- Holds the left part of a mop cloth to the plate under a floor robot, so that the owner can pull the cloth off and press it back.
- Datum: the centre of the plate's round rear edge; x to the left, y to the rear.
- The strip lies in a recess 0.5 mm deep in the plate's face. The recess runs straight between x 102.3 and 125, from y 48.5 rearward, with a large outer corner of radius 25.5 in front. It then curves round the rear between radii 133 and 154.5.
- A neighbouring strip in the same recess ends 26 degrees to the left of straight back.
- The cloth's drag is at most 8 N, shared by three strips.
- Always damp, washed cloths, grit.
- 300,000 a year.

The cloth comes off for every wash, so its fastening must grip over an area and let go by peeling. Self-adhesive fabric hook tape does both, and it is cut to shape from sheet.

- The strip is 1 mm thick in a 0.5 mm recess. The hooks stand proud to reach the cloth, while the recess's walls back up the glue against sideways drag.
- Its outline follows the recess with 0.2 mm of play all round. It is 22.3 mm wide along the side and 21.1 mm round the curve.
- It ends 34.6 degrees from straight back, which leaves 8.6 degrees free before the next strip, about 22 mm.
- Sharp corners are rounded to 1.5 mm, because a pointed corner is where damp tape starts to lift when the cloth is peeled.

CAD program (CadQuery, mm):

```python
"""Left hook strip. The centre of the plate's round rear edge, the brief's datum, lies at y = 5 here; z points up, and the hooks face down on z = 0."""

import math
import cadquery as cq

PLATE_CENTRE = 5
PLATE_R = 159
PLATE_HALF = 129.5
PLATE_SHOULDER = 49
STRIP_T = 1
STRIP_R, STRIP_MARGIN, STRIP_ANGLES, STRIP_X = 133, 4.5, (26, 34.6), 102.3
sin = lambda degrees: math.sin(math.radians(degrees))
cos = lambda degrees: math.cos(math.radians(degrees))


def polar(radius, degrees, centre=(0, 0)):
    return centre[0] + radius * cos(degrees), centre[1] + radius * sin(degrees)


def heading(a, b):
    return math.degrees(math.atan2(b[1] - a[1], b[0] - a[0]))


def chord(radius, offset):
    return math.sqrt(radius**2 - offset**2)


margin = 0.2
inset = STRIP_MARGIN + margin
centre = (0, PLATE_CENTRE)
side = PLATE_HALF - inset
outer_r = PLATE_R - inset
inner_r = STRIP_R + margin
inner_x = STRIP_X + margin

# The plate's rounded corners, rear and front
corner = (PLATE_HALF - 12, PLATE_CENTRE + chord(PLATE_R - 12, PLATE_HALF - 12))
turn = heading(centre, corner)
shoulder = (PLATE_HALF - 30, PLATE_SHOULDER + 30)
shoulder_r = 30 - inset

start = 90 - STRIP_ANGLES[1]
front = (inner_x, shoulder[1] - chord(shoulder_r, inner_x - shoulder[0]))
bend = (inner_x, PLATE_CENTRE + chord(inner_r, inner_x))

strip = (
    cq.Workplane("XY")
    .moveTo(*front)
    .threePointArc(polar(shoulder_r, -45, shoulder), (side, shoulder[1]))
    .lineTo(side, corner[1])
    .threePointArc(polar(12 - inset, turn / 2, corner), polar(12 - inset, turn, corner))
    .threePointArc(polar(outer_r, (turn + start) / 2, centre), polar(outer_r, start, centre))
    .lineTo(*polar(inner_r, start, centre))
    .threePointArc(polar(inner_r, (start + heading(centre, bend)) / 2, centre), bend)
    .close()
    .extrude(STRIP_T)
)

# Round the two ends and the bend of the inner edge
strip = strip.edges("|Z").filter(lambda e: e.Center().x < inner_x + 1).fillet(1.5)

result = strip
```
